- Covers one side and half the top of the lift drive on a robot column. Its counterpart covers the rest and meets it along the middle. Datum: the underside of the head plate and the column's axis.
- The head plate is 20 mm thick, and its edge lies 124 mm from the middle. The edge can be tapped for screws.
- Inside stand a motor up to 362 mm high, rope sheaves up to 356 mm, and a motor plate that reaches 123 mm from the middle.
- The motor gives off heat and needs air from front and back.
- The wide part of a bellows cap begins 235 mm ahead of the axis. Two ears run back from it to 178 mm ahead, inside the hood; they reach 120.5 mm from the middle and, with their screws, 361 mm up.
- Room above: up to 800 mm. Dusty hall, wiped with a cloth.
- 60 a year. It carries only itself.

The hood needs a side and a top but no ends, since air must pass the motor. One fold in 1.5 mm stainless 304 gives both. A complete hood in one sheet would be a U 385 mm deep and only 251 mm wide, and its first leg would hit the press brake while the second is bent. Two L-shaped halves, welded along the top, avoid that.

The side stands 385 mm high, which leaves 21 mm above the motor. It lies against the head plate's edge, so the inside is 124 mm from the middle and clears the motor plate by 1 mm. The length of 446 mm ends 12 mm short of the bellows cap's wide part; the cap's ears pass inside, 3.5 mm clear of the side.

Three 5.5 mm holes, 170 mm apart and 10 mm up, meet the middle of the plate's edge. M5 screws go in from the side, so the hood lifts straight off.

CAD program (CadQuery, mm):

```python
"""Hood half. The hood is too deep for the brake, so two halves are welded along its top"""

import cadquery as cq

CLEAR = {4: 4.5, 5: 5.5, 6: 6.6, 8: 9, 10: 11, 12: 13.5, 16: 17.5, 20: 22}
PLATE_T, COVER_T = 20, 1.5  # heavy plate; stainless covers
COLUMN_DEPTH = 450
COLUMN_TOP = 3640
BACK_X = COLUMN_DEPTH / 2
HEAD_Y = 124
HOOD_TOP = 4025


def row(count, pitch):
    return [(k - (count - 1) / 2) * pitch for k in range(count)]


HOOD_BOLTS = row(3, 170)

# Its open ends cool the motor; the belt under it runs 3.7 m up, beyond reach and inside the cell's fence.
half, high = HEAD_Y + COVER_T, HOOD_TOP - COLUMN_TOP
hood = (
    cq.Workplane("YZ")
    .moveTo(half, 0)
    .lineTo(half, high - 2 * COVER_T)
    .tangentArcPoint((-2 * COVER_T, 2 * COVER_T))
    .lineTo(0, high)
    .lineTo(0, high - COVER_T)
    .lineTo(half - 2 * COVER_T, high - COVER_T)
    .tangentArcPoint((COVER_T, -COVER_T))
    .lineTo(half - COVER_T, 0)
    .close()
    .extrude(BACK_X - 2, both=True)
)
bolt_holes = (
    cq.Workplane("XZ", origin=(0, half, 0))
    .pushPoints([(x, PLATE_T / 2) for x in HOOD_BOLTS])
    .circle(CLEAR[5] / 2)
    .extrude(COVER_T)
)

result = hood.cut(bolt_holes)
```
